Side forces on an air cylinder's tool would press its aluminium piston against the barrel. One ring per piston has to carry them instead.

- Barrel: 20.0 mm H8, anodised aluminium, honed and greased.
- Piston hub: 15.95 mm diameter, 2.9 mm long, between a shoulder and a magnet. The ring slides on from the open end before the magnet closes it. It must stay free endwise.
- Radial load: up to 66 N at full stroke.
- Motion: 40 mm each way, 20 double strokes a minute, 500 mm/s at most.
- Temperature: -10 to +60 °C; it must not jam in the barrel when hot.
- It must not scratch the barrel, and it need not seal.
- 2,000 a year.

Acetal slides well on greased anodising and does not score it. The ring is 19.94 mm outside, 16 mm inside and 2.8 mm high, which leaves 0.06 mm in the barrel, 0.05 mm on the hub and 0.1 mm endwise.

Less the 0.3 mm lead-in, 2.5 mm of height carries the load: 66 / (20 x 2.5) = 1.3 MPa. The mean speed is 20 x 80 mm a minute, or 0.027 m/s, so pressure times speed averages 0.035 MPa m/s, modest for greased acetal.

A closed ring would grow outward by its full expansion. Warmed by 40 K, this one gains about 0.25 mm in circumference, so I slit it by 2 mm and it grows into the gap.

It is turned and bored from bar in one clamping, then slit on a mill.

CAD program (build123d, mm):

```python
"""Wear ring."""

from build123d import *

BORE = 20  # H8 and Ra 0.4 when anodised
LEAD = 0.3  # lead-in of bores and spigots
WEAR_RING_PLAY = 0.06
WEAR_RING_D = BORE - WEAR_RING_PLAY
WEAR_RING_BORE = 16
WEAR_RING_H = 2.8
WEAR_RING_SLIT = 2  # the ring grows into it when warm


def rims(builder, *circles):
    """The round edges of a piece that have one of these (diameter, z)."""
    return [edge for edge in builder.edges().filter_by(GeomType.CIRCLE)
            if any(abs(2 * edge.radius - d) < 1e-3 and abs(edge.arc_center.Z - z) < 1e-3 for d, z in circles)]


def annulus(outer, inner, z=0):
    """A ring-shaped sketch at height z."""
    with BuildSketch(Plane.XY.offset(z)) as ring:
        Circle(outer / 2)
        Circle(inner / 2, mode=Mode.SUBTRACT)
    return ring.sketch


with BuildPart() as ring:
    extrude(annulus(WEAR_RING_D, WEAR_RING_BORE), WEAR_RING_H)
    chamfer(rims(ring, (WEAR_RING_D, 0), (WEAR_RING_BORE, 0)), LEAD)
    Box(BORE, WEAR_RING_SLIT, WEAR_RING_H, align=(Align.MIN, Align.CENTER, Align.MIN), mode=Mode.SUBTRACT)

result = ring.part
```
